Two of these seal the air path from a robot vacuum's dust bin to its fan, one on each face of a wall with a port 38 mm wide and 10 mm high, corner radius 2 mm.

On one side the removable bin comes up square to the wall and stops 3.0 mm from it; its face ends 3 mm above the port. On the other a fixed duct ends about 2.9 mm away. The duct's opening is 40 × 10 mm, with edges 2 mm thick at the sides and below, and 4.5 mm at the top. About 5 mm round the port is free. The bin is pushed in by hand and held by a light catch, so the seal may press with only a few newtons. It sees suction of about 1 kPa, fine dust and hundreds of bin changes. 100,000 a year.

A light catch needs a very soft seal: open-cell polyurethane foam, cut as a flat ring on a steel-rule die.

The ring is 4 mm thick. In gaps of 2.9 to 3.0 mm it is squeezed by about a quarter, which takes up small errors in how the bin stands. Of its 420 mm², the top 1 mm stands above the bin, which leaves about 380 mm²: at about 6 kPa it pushes the bin back with 2.3 N. Along the top, 3 mm of its width still bear, more than the 2 mm on the duct's side edges.

Its window matches the port, 38 × 10 mm with 2 mm corners, so nothing hangs into the air. The ring is 4 mm wide all round. That puts the duct's side edges, 20 to 22 mm from the middle, well within the foam, which reaches from 19 to 23 mm. The outer corners have a 6 mm radius, so the width stays even. Both sides of the wall take the same piece, glued to the wall so that it stays there when the bin comes out.

CAD program (OpenSCAD, mm):

```openscad
// Outlet gasket.

$fn = 96;

OUTLET_PORT = [38, 10];
GASKET_W = 4;
GASKET_T = 4;
eps = 0.01;

module centred(size, grow = 0, r = 0) {
    offset(r)
        square([size[0] + 2 * (grow - r), size[1] + 2 * (grow - r)], center = true);
}

module port(window, grow = 0) {
    centred(window, grow, r = 2 + max(grow, 0));
}

// A straight extrusion.
module plate(z0, z1) {
    translate([0, 0, z0])
        linear_extrude(z1 - z0)
            children();
}

difference() {
    plate(0, GASKET_T) port(OUTLET_PORT, GASKET_W);
    plate(-eps, GASKET_T + eps) port(OUTLET_PORT);
}
```
